Dummy paddle latch for the locker and service doors of a 1/14 scale loader.
- It doesn't move or hold anything; it only has to read as a flush latch with a lock when seen from half a metre.
- It sits on flat bare metal panels. The tightest free area is 15 mm long and 12 mm high.
- It may stand out 2.5 mm at most, because hands slide along the panels.
- Seven on each machine, all the same: 1,400 a year.
- Colour: black.
- Gets dusty, damp and brushed clean.

Detail matters here and strength doesn't. Even 1,400 a year is too few to pay for a mould for such a trifle, so I print it in black resin, many to a plate. Resin shows edges of half a millimetre, which filament would blur.

The plate is 12 x 8 mm and 1.8 mm thick, with corners of 1.2 mm radius so that a brush or a sleeve doesn't catch. A pocket of 6 x 5 mm, 0.9 mm deep, suggests the paddle's finger recess and leaves 0.9 mm of floor. Beside it a 1.6 mm hole, 0.5 mm deep, reads as the lock.

The back is plain and flat. That gives the glue the whole 12 x 8 mm, and the same latch fits every panel without holes in the metal.

CAD program (build123d, mm):

```python
"""Latch."""

import math
from build123d import *

CUT = Mode.SUBTRACT


def outline(*corners):
    """A face through (u, v) corners; (u, v, r) is a rounded corner."""
    turns = []
    for a, b, c in zip(corners[-1:] + corners[:-1], corners, corners[1:] + corners[:1]):
        p = Vector(*b[:2])
        if len(b) == 2:
            turns.append((p, None, p))
            continue
        back, on = (Vector(*a[:2]) - p).normalized(), (Vector(*c[:2]) - p).normalized()
        half = math.acos(back.dot(on)) / 2
        leg = b[2] / math.tan(half)
        turns.append((p + back * leg, p + (back + on).normalized() * (b[2] / math.sin(half) - b[2]), p + on * leg))
    return joined(turns)


def joined(turns):
    edges = []
    for (first, middle, last), following in zip(turns, turns[1:] + turns[:1]):
        if middle is not None:
            edges.append(Edge.make_three_point_arc(first, middle, last))
        if (following[0] - last).length > 1e-6:
            edges.append(Edge.make_line(last, following[0]))
    return Face(Wire(edges))


def rect(u0, u1, v0, v1, r=0):
    return outline(*[(u, v, r) if r else (u, v) for u, v in ((u0, v0), (u1, v0), (u1, v1), (u0, v1))])


def rounds(points, d):
    return Sketch([Pos(*p) * Face(Wire.make_circle(d / 2)) for p in points])


def pad(way, sketch, a, b, mode=Mode.ADD):
    """Extrudes from a to b along "x" (sketch in y, z), "y" (x, z), "z" (x, y) or a plane's normal."""
    plane = {"x": Plane.YZ, "y": Plane.XZ, "z": Plane.XY}[way] if isinstance(way, str) else way
    start = -max(a, b) if isinstance(way, str) and way == "y" else min(a, b)
    return extrude(plane.offset(start) * sketch, amount=abs(b - a), dir=plane.z_dir, mode=mode)


def drill(way, points, d, a, b):
    pad(way, rounds(points, d), a, b, CUT)


with BuildPart() as latch:
    pad("z", rect(-6, 6, -4, 4, 1.2), 0, 1.8)
    pad("z", rect(-4.5, 1.5, -2.5, 2.5, 0.6), 0.9, 1.8, CUT)
    drill("z", [(3.7, 0)], 1.6, 1.3, 1.8)

result = latch.part
```
